The spool steers the oil in a 4/2 solenoid valve for 350 bar and 50 l/min. Distances run along its bore, from the middle of the P gallery.

- Bore: honed to 12 mm, reaching 22 mm each way.
- Grooves for A (solenoid side) and B (spring side): 14 mm across, from 5.5 to 11.5 mm. Tank galleries: 14.9 to 19.1 mm on both sides.
- Ends of the bore: a 2 mm hole in the body joins each to its tank gallery, so both ends of the spool see tank pressure.
- Travel: 1.5 mm either side of the middle. At rest, toward the solenoid, P feeds A and B drains. Shifted, P feeds B and A drains. P must never be blocked on the way.
- Solenoid side: a flat stop at 25 mm, and a 5.5 mm pin that pushes in the centre with only 45 N at the start.
- Spring side: a loose washer, 13 mm outside with an 8.2 mm hole, bears at 22.5 mm at rest. It carries a spring of 28 to 39 N.
- Mineral oil, 10 to 400 cSt, -20 to 80 °C.
- 60,000 a year.

With 45 N to start it, the spool must not be pushed endways by 350 bar. Each neck therefore lies between lands of one diameter, 11.99 mm. That leaves 5 µm of radial clearance, which limits leakage. The metering edges must stay sharp, so the spool is turned from 100Cr6, hardened and ground.

The two metering lands run from 5.9 to 11.0 mm. In the middle position P is open by 0.4 mm and T by 0.5 mm, so the pump always has a way out. At the ends of travel the open edges stand at 1.9 and 2.0 mm.

The necks are 7.5 mm across. They leave 0.785 x (12² - 7.5²) = 69 mm² for oil, close to the 72 mm² of the smaller opening. In the tank necks, a 2 mm radius and a ramp turn the jet outward, against the flow's closing force.

The guide lands carry two fine grooves each. An 8 mm spigot beyond the shoulder centres the washer.

The part in OpenSCAD (millimetres):

```openscad
// Spool. Two metering lands between two guide lands. The T necks turn the jet outward, against the flow's closing force.

$fn = 96;

BODY_L = 65;
BORE_D = 12;
PITCH = 8.5;
METER_W = 6;
NOSE_L = 7.5;
STROKE = 3;
P_UNDERLAP = 0.4;  // open crossover: P is never blocked, and the T edges open first
T_UNDERLAP = 0.5;
SPOOL_D = BORE_D - 0.01;  // graded to its honed bore, within 0.002
SPOOL_NECK_D = 7.5;
SPIGOT_D = 8;
SPIGOT_L = 5;
GUIDE_FROM = 19;
BUCKET_R = 2;
RAMP_L = 2.6;
SPOOL_END = NOSE_L + (STROKE - BODY_L) / 2;
SPOOL_SHOULDER = 24;
P_EDGE = PITCH - METER_W / 2 + P_UNDERLAP;
T_EDGE = PITCH + METER_W / 2 - T_UNDERLAP;
BALANCE_D = 11.2;
BALANCE_W = 0.5;
BALANCE_GROOVES = [for (side = [-1, 1], z = [1.2, 2.7]) side * (GUIDE_FROM + z)];
CAN_D = 45;
CHAMFER = 0.5;

// All sections are drawn as (radius, z).

module rods() {
    r = SPOOL_D / 2;
    spigot_r = SPIGOT_D / 2;
    end = SPOOL_SHOULDER + SPIGOT_L;
    polygon([
        [0, SPOOL_END],
        [r - CHAMFER, SPOOL_END],
        [r, SPOOL_END + CHAMFER],
        [r, SPOOL_SHOULDER],
        [spigot_r, SPOOL_SHOULDER],
        [spigot_r, end - CHAMFER],
        [spigot_r - CHAMFER, end],
        [0, end]
    ]);
}

module groove(d, start, end) {
    translate([d / 2, start])
        square([(CAN_D - d) / 2, end - start]);
}

// The T neck, with a rounded root at its metering edge and a ramp up to the guide land.
module bucket() {
    root = SPOOL_NECK_D / 2;
    top = BORE_D / 2;
    polygon(concat(
        [for (i = [0:24])
            let (a = 180 + 90 * i / 24)
            [root + BUCKET_R * (1 + cos(a)), T_EDGE + BUCKET_R * (1 + sin(a))]],
        [[top, T_EDGE], [top, GUIDE_FROM], [root, GUIDE_FROM - RAMP_L]]
    ));
}

module necks() {
    bucket();
    mirror([0, 1]) bucket();
}

module spool() {
    rotate_extrude()
        difference() {
            rods();
            groove(SPOOL_NECK_D, -P_EDGE, P_EDGE);
            necks();
            for (z = BALANCE_GROOVES)
                groove(BALANCE_D, z - BALANCE_W / 2, z + BALANCE_W / 2);
        }
}

spool();
```
